The blower of a robot vacuum sends about 8 litres of air a second out through a field of small holes in the body's side wall, and this part quiets the stream and hides the inside. The wall is curved, about 170 mm in inner radius. Seen from the side, the holes, 86 of 2.8 mm, spread 57 mm along the wall and 32 mm in height, and ribs stand 5 mm before the first hole and 5 mm after the last. The blower's own outlet is about 17 x 14 mm. The air is filtered but warm; 100,000 pieces a year.

Air must pass with little loss, so I use open-cell foam and spread the flow. The pad is about 65 mm along the curve and 38 mm high, some 2,470 mm², ten times the blower's outlet. Its border is stuck down, so the air crosses it only over the field of holes, some 1,820 mm², at about 4.4 m/s for 8 litres a second. I estimate a loss of 0.4 kPa for foam and holes together, still to be tested.

It is 3 mm thick. The outline reaches past the holes on every side, by about 3 mm above and below, which gives a border to stick down without glue in the air's way. At both ends it stops short of the ribs.

A plain rectangle is die cut from strip and bent into the wall by hand as it is stuck down. At the wall's radius 3 mm of soft foam stretches by less than 1% at its faces, so it needs no forming and does not spring away from its glued edges.

The model, in CadQuery:

```python
"""Exhaust foam. Open-cell foam, stuck by its edges behind the vent. It has ten times the area of the blower's outlet; with the vent it should cost about 0.4 kPa at 8 litres a second, which is still to be tested."""

import cadquery as cq

MUFFLER_R, MUFFLER_T, MUFFLER_Z, MUFFLER_ARC = 170.1, 3, (28, 66), 22   # open-cell foam behind the right vent

foam = (
    cq.Workplane("XZ")
    .moveTo(MUFFLER_R - MUFFLER_T / 2, sum(MUFFLER_Z) / 2)
    .rect(MUFFLER_T, MUFFLER_Z[1] - MUFFLER_Z[0])
    .revolve(MUFFLER_ARC, (0, 0, 0), (0, 1, 0))
)

result = foam
```
